A reception robot's head nods between two supports on the neck's turning spindle. A servo drives one side; this part is the free side. Heights are above the spindle's flange, distances from its axis.

- Bolt to the flange by four M3 screws, 12 mm apart across and 35 fore and aft, round a 17 mm pilot. The other support's foot lies on top and shares the screws.
- Carry the M5 pivot bolt at height 84 and an M5 stop bolt 22 mm above it. The head's bracket turns outside this part, its inner face 26.1 mm from the axis, with a 1 mm bush flange between.
- Hold the neck's plastic sleeve by two 2.9 mm screws, 61 mm apart fore and aft, at flange level.
- Withstand 30 N sideways at the pivot, and 240 N fore and aft at the stop, with little give: the servo's shaft opposite must stay in line.
- Fit inside the sleeve, 72 mm across.
- 1,000 a year.

Stiffness chooses the material. Pushed sideways with 30 N at the pivot, a 3 mm steel cheek gives about 0.3 mm; aluminium of that thickness would give three times as much. So it is 3 mm mild steel, laser-cut, bent once and zinc plated.

The upright's outer face lies 25 mm from the axis, which leaves 1.1 mm to the head's bracket for the bush's flange. It is 48 mm wide at the foot, where the sideways push bends it most, with about 35 MPa. Higher up it narrows to 32 mm. There the stop's 240 N over 22 mm bend it edgewise with only 10 MPa.

The foot reaches 13 mm past the axis, so it surrounds the pilot and all four screws. Two lugs, fore and aft, take the sleeve's screws, so the sleeve needs no bracket of its own.

CAD program (CadQuery, mm):

```python
"""Pivot cheek."""

import cadquery as cq

LEFT, RIGHT = SIDES = (1, -1)  # the robot's left is +x
CLEAR = {3: 3.4, 4: 4.5, 5: 5.5, 6: 6.6, 8: 9}  # ISO 273 medium
NECK_D = 77
CONTACT_T, SHEET, THICK_SHEET = 0.8, 2, 3
BEND_R = {CONTACT_T: 1, SHEET: 2, THICK_SHEET: 4}
BRIDGE_Z = 866
COLLAR_T = 2
NECK_HOUSING = dict(length=42, barrel=42, flange=66, rim=62, spigot=42, bore=34)
NECK_SHAFT = dict(bore=14, flats=23, collar=28, flange=52, flange_t=6, pilot=17, pilot_l=5.5)
NOD_STOP_R = 22
YOKE_Z = BRIDGE_Z + NECK_HOUSING["length"] + COLLAR_T + NECK_SHAFT["flange_t"]
YOKE_X = {LEFT: 18, RIGHT: 22}  # inner faces of the servo's cheek and the pivot's cheek
YOKE_TOE, YOKE_BASE, YOKE_CHEEK, YOKE_SCREWS, SLEEVE_PITCH = 13, 48, 32, (12, 35), 61
NOD_Z = 1000
NOD_BOLTS = [(0, 0), (0, NOD_STOP_R)]  # pivot and stop

top = NOD_Z - YOKE_Z + NOD_STOP_R + 9
inner_x = -YOKE_X[RIGHT]
outer_x = inner_x - THICK_SHEET
inner_r = BEND_R[THICK_SHEET]
outer_r = inner_r + THICK_SHEET

outline = (
    cq.Workplane("YZ")
    .polyline([
        (YOKE_BASE / 2, 0), (YOKE_BASE / 2, 20), (YOKE_CHEEK / 2, 45), (YOKE_CHEEK / 2, top),
        (-YOKE_CHEEK / 2, top), (-YOKE_CHEEK / 2, 45), (-YOKE_BASE / 2, 20), (-YOKE_BASE / 2, 0),
    ])
    .close()
    .extrude(NECK_D, both=True)
    .edges("|X and >Z")
    .fillet(10)
)

# lugs for the sleeve
lugs = cq.Workplane("XY").slot2D(SLEEVE_PITCH + 10, 10, 90).extrude(THICK_SHEET)

# A cheek of the neck's yoke with its foot
cheek = (
    cq.Workplane("XZ")
    .moveTo(outer_x, top)
    .lineTo(outer_x, outer_r)
    .tangentArcPoint((outer_r, -outer_r))
    .lineTo(YOKE_TOE, 0)
    .lineTo(YOKE_TOE, THICK_SHEET)
    .lineTo(inner_x + inner_r, THICK_SHEET)
    .tangentArcPoint((-inner_r, inner_r))
    .lineTo(inner_x, top)
    .close()
    .extrude(YOKE_BASE / 2, both=True)
    .intersect(outline)
    .union(lugs)
)

foot_top = cq.Workplane("XY", origin=(0, 0, THICK_SHEET))
cheek = (
    cheek
    .copyWorkplane(foot_top)
    .pushPoints([(0, 0)])
    .hole(NECK_SHAFT["pilot"] + 0.2)
    .copyWorkplane(foot_top)
    .rarray(*YOKE_SCREWS, 2, 2)
    .hole(CLEAR[3])
    .copyWorkplane(foot_top)
    .pushPoints([(0, s * SLEEVE_PITCH / 2) for s in SIDES])
    .hole(CLEAR[3])
    .copyWorkplane(cq.Workplane("YZ", origin=(inner_x, 0, NOD_Z - YOKE_Z)))
    .pushPoints(NOD_BOLTS)
    .hole(CLEAR[5])
)

result = cheek
```
